The trigger of a foam gun hangs by two ears on a boss of the body. Design the pin they turn on.

Take the outer face of the first ear as zero:
- first ear: 0 to 2 mm, hole 3.1 mm;
- second ear: 13.8 to 15.8 mm, hole 4.1 mm;
- between them, the body's boss, 11.4 mm wide, hole 4.1 mm.

The ears are round, 10 mm across. The trigger swings about 13° and must never bind, whatever the force used to secure the pin. A hard squeeze loads the pin with 330 N across its axis, shared by the ears.

Nobody will need to remove it. Fingers may brush its ends, and it lives on damp building sites. We build 50,000 guns a year with one pin each.

A joint that is never undone suits a rivet, but a plain one would pinch both ears onto the boss as it is set. This one has a shoulder.

The 4 mm shank passes through the second ear and the boss and stops against the inside of the first ear. Only a 3 mm tail, 2 mm long, goes through that ear. Upsetting the tail clamps the first ear alone. The length under the large head is 15.9 mm, 0.1 mm more than the trigger's width, so the second ear stays free.

The heads are smooth domes: 7 mm across and 2.4 mm high, and 5.6 by 1.8 mm on the set end. Both fit within the ears.

The program draws the rivet as set. It is supplied with the large head only and a tail 5.7 mm long: 2 mm for the ear, and 3.7 mm to fill the 3.1 mm hole and form the set head (1 + 25.2 mm³, over 7.07 mm²).

Soft C10C steel is cold-headed and upsets without cracking; it is blackened, and its resistance to rust on site is to be tested. Half the load on the tail gives 165 N / 7.1 mm² = 23 MPa in shear.

The part in CadQuery (millimetres):

```python
"""Pivot rivet, drawn as set; before setting, the tail is longer and has no head."""

import math

import cadquery as cq

TRIGGER_T = 2
TRIGGER_WIDTH = 15.8
RIVET_D, RIVET_HEAD = 4, (7, 2.4)
RIVET_TAIL_D = 3
RIVET_SET_HEAD = (5.6, 1.8)

RIVET_GRIP = TRIGGER_WIDTH + 0.1


def dome(diameter, height):
    """A rivet's round head, standing on z = 0."""
    radius = (diameter**2 / 4 + height**2) / (2 * height)
    half_angle = math.asin(diameter / 2 / radius) / 2
    middle = (radius * math.sin(half_angle), height - radius + radius * math.cos(half_angle))
    return (
        cq.Workplane("XZ")
        .lineTo(diameter / 2, 0)
        .threePointArc(middle, (0, height))
        .close()
        .revolve(360, (0, 0, 0), (0, 1, 0))
    )


shank = (
    cq.Workplane("XY")
    .circle(RIVET_TAIL_D / 2)
    .extrude(TRIGGER_T)
    .faces(">Z")
    .workplane()
    .circle(RIVET_D / 2)
    .extrude(RIVET_GRIP - TRIGGER_T)
)

rivet = (
    shank
    .union(dome(*RIVET_HEAD).translate((0, 0, RIVET_GRIP)))
    .union(dome(*RIVET_SET_HEAD).rotate((0, 0, 0), (1, 0, 0), 180))
)

result = rivet
```
